- This piece lies inside the plastic socket of a prosthetic leg, on its floor. The screws that hold the leg to the socket pull against it.
- Datum: the floor's upper face and the socket's axis.
- Floor: 6 mm of nylon in a round recess of 64.6 mm, with an 11 mm centre hole.
- Four M6 screws come up from below on a 36 mm square. They reach 6.7 mm above the floor and are tightened to 10 N m, about 8.3 kN each.
- A liner pin of 7.5 mm drops through the centre as the wearer steps in, often a little off line. Its 12 mm collar ends up between 6 and 9 mm above the floor.
- The liner's end rests 9 mm above the floor, so nothing may stand higher.
- Sweat and damp. 150 a year.

Four screws at 8.3 kN press 33 kN onto a nylon floor. Loose nuts would sink in, so one disc takes all four and spreads the load. At 64 mm across it has about 2,950 mm² of contact, or 11 MPa.

It is turned from 6061-T6, which stands sweat better than the stronger 7075. At 8 mm thick it stays 1 mm under the liner. The M6 threads run right through, so each screw uses all of its 6.7 mm reach, a little over one diameter.

The 13 mm bore lets the pin's 12 mm collar sink in. Its upper edge opens to 18 mm at 45 degrees, which guides a pin that arrives off centre.

CAD program (build123d, mm):

```python
"""Socket plate."""

from build123d import *

FOUR_HOLE = 36  # prosthetic four-hole face, M6 on a 36 mm square
FOUR_HOLES = [(i * FOUR_HOLE / 2, j * FOUR_HOLE / 2) for i in (1, -1) for j in (1, -1)]
PLATE_D, PLATE_T, PLATE_BORE, PLATE_FUNNEL = 64, 8, 13, 18
ON = (Align.CENTER, Align.CENTER, Align.MIN)
Z = Vector(0, 0, 1)


def hole(at, along, d, depth):
    with Locations(Plane(at, z_dir=along)):
        Cylinder(d / 2, depth, align=ON, mode=Mode.SUBTRACT)


def countersink(at, along, d):
    with Locations(Plane(at, z_dir=along)):
        Cone(d / 2, 0, d / 2, align=ON, mode=Mode.SUBTRACT)


with BuildPart() as plate:
    Cylinder(PLATE_D / 2, PLATE_T, align=ON)
    hole((0, 0, 0), Z, PLATE_BORE, PLATE_T)
    countersink((0, 0, PLATE_T), -Z, PLATE_FUNNEL)
    for x, y in FOUR_HOLES:
        hole((x, y, 0), Z, 6, PLATE_T)

result = plate.part
```
